In a trochoid oil pump, this rotor drives an outer ring with five round lobes of 5 mm radius, centred on a 13.2 mm radius; the ring's axis lies 1.8 mm from the rotor's. Both run in a pocket 15 mm deep, with 0.02 to 0.05 mm of total end play and about 0.05 mm between the lobes. The rotor slides on a 7.96 mm shaft and is turned by a 2 mm wide key, 10 long, whose top is 4.8 mm from the axis. The shaft's 9.5 mm collar stands up to 1.8 mm above the pocket floor and must not touch the rotor. Torque is 0.7 N·m at up to 1,800 rpm, in oil at up to 80 °C. We make 4,000 pumps a year, each with one.

Five lobes outside call for four inside. The profile follows the path of the outer lobes' centres, offset inward by 5.05 mm: 5 for the lobe and 0.05 for play. It reaches 9.95 mm at the tips and 6.35 mm in the valleys.

With no pressed powder to be had, the rotor is milled from 42CrMo4 bar, nitrided for wear and ground to 14.96 mm wide, which leaves 0.04 mm of end play. The keyway is broached, 2.04 mm wide so that the rotor slides. It lies under a lobe, where 4.95 mm of steel remains; under a valley there would be 1.35. The key's side carries about 30 MPa.

A recess 9.8 mm across and 2 deep takes the shaft's collar with 0.2 mm to spare endwise.

The part in build123d (millimetres):

```python
"""Inner rotor."""

import math
from build123d import *

LOBES, ECCENTRIC, LOBE_CIRCLE_R, TOOTH_R = 5, 1.8, 13.2, 5
POCKET_DEPTH = 15
JOURNAL_D = 8
TIP_PLAY = 0.05
END_PLAY = 0.04
ROTOR_W = POCKET_DEPTH - END_PLAY
RECESS_D, RECESS_DEPTH = 9.8, 2  # room for the collar in the inner rotor
KEYWAY_W, KEYWAY_X = 2.04, 5  # under a lobe; the rotor slides on the key
UP = (Align.CENTER, Align.CENTER, Align.MIN)


def polar(radius, degrees, about=(0, 0)):
    return about[0] + radius * math.cos(math.radians(degrees)), about[1] + radius * math.sin(math.radians(degrees))


def trochoid(degrees, inward):
    """The path of an outer lobe's centre round the inner rotor, offset toward the axis; a lobe points along +x."""
    place = Vector(polar(LOBE_CIRCLE_R, degrees)) + Vector(polar(ECCENTRIC, LOBES * degrees))
    normal = Vector(polar(LOBE_CIRCLE_R, degrees)) + Vector(polar(LOBES * ECCENTRIC, LOBES * degrees))
    return place - normal.normalized() * inward


with BuildPart() as rotor:
    with BuildSketch():
        with BuildLine():
            Spline([trochoid(a, TOOTH_R + TIP_PLAY) for a in range(0, 360, 3)], periodic=True)
        make_face()
        Circle(JOURNAL_D / 2, mode=Mode.SUBTRACT)
        Rectangle(KEYWAY_X, KEYWAY_W, align=(Align.MIN, Align.CENTER), mode=Mode.SUBTRACT)
    extrude(amount=ROTOR_W)
    Cylinder(RECESS_D / 2, RECESS_DEPTH, align=UP, mode=Mode.SUBTRACT)

result = rotor.part
```
